This panel closes the back of a dry-gas cabinet; 150 a year. Datum: the cabinet's centre line and the underside of its base plate, seen from behind.

The base plate reaches up to 15 mm, and the roof plate from 2,120 to 2,130 mm. A foam strip 12 mm wide round both plates' edges, from 3 to 15 mm at the base and from 2,115 to 2,127 mm at the roof, presses on the panel's inner face and must run on unbroken past both seams. The neighbouring panels end 250.5 mm left and right of centre with edges turned 14 mm inward. Foam 8 mm wide and 1.5 mm thick on those edges should be squeezed to about 1 mm.

Three fittings pass through:
- a snap-in mains inlet, opening 27.5 × 47.5 mm, 70 mm left and 80 mm up, sold for sheets of 1 to 2 mm
- an air fitting M14, 70 mm right and 40 mm up
- an M5 press-in earth stud, 170 mm left and 120 mm up

Flat bars at both ends and a tube along each long edge will be welded inside. The panel is seen and touched.

With bars and tubes to be welded on, plain DC01 steel suits, and 1.2 mm is enough once they stiffen it. It is cut by laser, folded along both long edges and powder coated after welding.

The panel is 499 mm wide, which leaves 1 mm to each neighbour and squeezes the 1.5 mm foam by a third. The returns are 14 mm deep. The bend, with 4 mm inside radius, uses 5.2 mm of that, and 8.8 mm stay flat for the 8 mm foam.

Full-length returns would run into base and roof and cut the foam strip there. I take them off, bend included, for 15 mm at each end. The panel is 2,128 mm high, 1 mm short of the plates' outer faces at top and bottom.

The air fitting gets a 14.2 mm hole and the stud 5 mm. The stud is pressed in before coating, and its thread and a spot 12 mm across round it on the inside are masked, so that the earth lug meets bare metal. The inlet's opening has 1 mm corners, and I order the version for 1.2 mm sheet.

The model, in CadQuery:

```python
"""Back panel.

The solid's z = 0 is the panel's lower edge, 1 mm above the base plate's underside.
The heights in the constants count from the floor, 70 mm below that underside.
+y is left as seen from behind, and +x points into the cabinet; the outer face is at x = -510.
"""

import cadquery as cq

BASE_Z, BASE_T = 70, 15
ROOF_Z, ROOF_T = 2190, 10
BASE_TOP, ROOF_TOP = BASE_Z + BASE_T, ROOF_Z + ROOF_T
SKIN_T, SKIN_R = 1.2, 4  # thickness, and the inside radius of the long panels' bends
SKIN_Z, SKIN_TOP = BASE_Z + 1, ROOF_TOP - 1
BACK_CORNER = (-510, 290)
BACK_SEAM = 250
RETURN = 14
RETURN_CUT = BASE_TOP + 1 - SKIN_Z
INLET_AT, AIR_AT, INLET_CUT = (70, 150), (-70, 110), (27.5, 47.5)  # y, z in the back panel; IEC 60320 C14
EARTH_STUD = (BACK_CORNER[0], 170, 190)

SKIN_H = SKIN_TOP - SKIN_Z
BACK_X = BACK_CORNER[0]
HALF_W = BACK_SEAM - 0.5


def block(x0, x1, half_width, radius):
    """A full-height block whose upright edges on the -x side are rounded."""
    return (
        cq.Workplane("XY", origin=((x0 + x1) / 2, 0, 0))
        .rect(x1 - x0, 2 * half_width)
        .extrude(SKIN_H)
        .edges("|Z and <X")
        .fillet(radius)
    )


panel = block(BACK_X, BACK_X + RETURN, HALF_W, SKIN_R + SKIN_T).cut(
    block(BACK_X + SKIN_T, BACK_X + RETURN + 1, HALF_W - SKIN_T, SKIN_R)
)

# Takes the returns and their bends off where they would meet base and roof
corner_cuts = (
    cq.Workplane("XY")
    .pushPoints([(BACK_X, y, z) for y in (-HALF_W, HALF_W) for z in (0, SKIN_H)])
    .box(2 * (RETURN + 1), 2 * (SKIN_R + SKIN_T + 0.5), 2 * RETURN_CUT)
)

face = cq.Workplane("YZ", origin=(BACK_X, 0, 0))
inlet = (
    face.center(INLET_AT[0], INLET_AT[1] - SKIN_Z)
    .rect(*INLET_CUT)
    .extrude(3, both=True)
    .edges("|X")
    .fillet(1)
)
air = (
    cq.Workplane("YZ", origin=(BACK_X, 0, 0))
    .center(AIR_AT[0], AIR_AT[1] - SKIN_Z)
    .circle(14.2 / 2)
    .extrude(3, both=True)
)
earth = (
    cq.Workplane("YZ", origin=(BACK_X, 0, 0))
    .center(EARTH_STUD[1], EARTH_STUD[2] - SKIN_Z)
    .circle(5 / 2)
    .extrude(3, both=True)
)

result = panel.cut(corner_cuts).cut(inlet).cut(air).cut(earth)
```
